- Seals the rear of a gripper's 12 mm air cylinder and stops its piston when the jaws open.
- Datum: the body's rear face, depths measured inward.
- A circlip's inner face, at 2.3 mm, holds the plug in.
- The piston's rear face comes to rest against it at 7.3 mm.
- An air port opens into the bore from 8.7 mm on.
- The seal is a 9 × 1.5 mm O-ring.
- Loads: 90 N from 8 bar, and 68 N from the opening piston at that pressure.
- The plug is pushed in from the rear, past the circlip groove. 500 a year.

The circlip and the piston's rest position leave 5 mm of length, which ends 1.4 mm before the port. The only real design work is the seal.

A groove 2 mm wide with a 9.5 mm floor sits at mid-length. In the 12 mm bore this leaves a 1.25 mm gap for the 1.5 mm cord, a squeeze of 17%. A 1.5 mm land remains on each side to keep the ring in place.

On its way in, the ring, about 12.4 mm across on the plug, swells into the circlip groove, which is 12.5 mm across, and a sharp inner edge there can nick it as it re-enters the 12 mm bore. The body as drawn has no lead-in there: its designer is asked to break that edge by 0.2 mm at 45°, which opens it to 12.4 mm. This must be done before the piston goes in, as the piston's ring is the same size and passes it first. The break ends 2.5 mm deep and the plug's ring groove begins at 3.8 mm, so the ring seals on plain bore. The circlip is pushed against the outer edge, so the inner one carries no load.

The outside is 11.94 mm, loose enough to push in by hand. The inner edge has a 0.3 mm chamfer to find the bore. The outer face stays flat and sharp-edged, so the circlip bears right out to its rim.

At 90 N, 6061 aluminium is ample. The plug is turned, grooved and parted off in one chucking.

The part in FreeCAD (millimetres):

```python
"""Gripper plug. Its outer face lies on z = 0, 2.3 mm inside the body's rear face; Z points inward."""

import FreeCAD as App
import Part
from FreeCAD import Vector

EDGE = 0.3
BORE_D = 12
GRIP_RING_W = 2
GRIP_RING_D = 9.5
GRIP_PLUG_L = 5
GRIP_PLUG_D = BORE_D - 0.06

plug = Part.makeCylinder(GRIP_PLUG_D / 2, GRIP_PLUG_L)
top_edges = [e for e in plug.Edges if abs(e.CenterOfMass.z - GRIP_PLUG_L) < 1e-4]
plug = plug.makeChamfer(EDGE, top_edges)

ring_base = Vector(0, 0, (GRIP_PLUG_L - GRIP_RING_W) / 2)
ring = Part.makeCylinder(BORE_D / 2, GRIP_RING_W, ring_base)
ring = ring.cut(Part.makeCylinder(GRIP_RING_D / 2, GRIP_RING_W, ring_base))
plug = plug.cut(ring)

result = plug
Part.show(result)
```
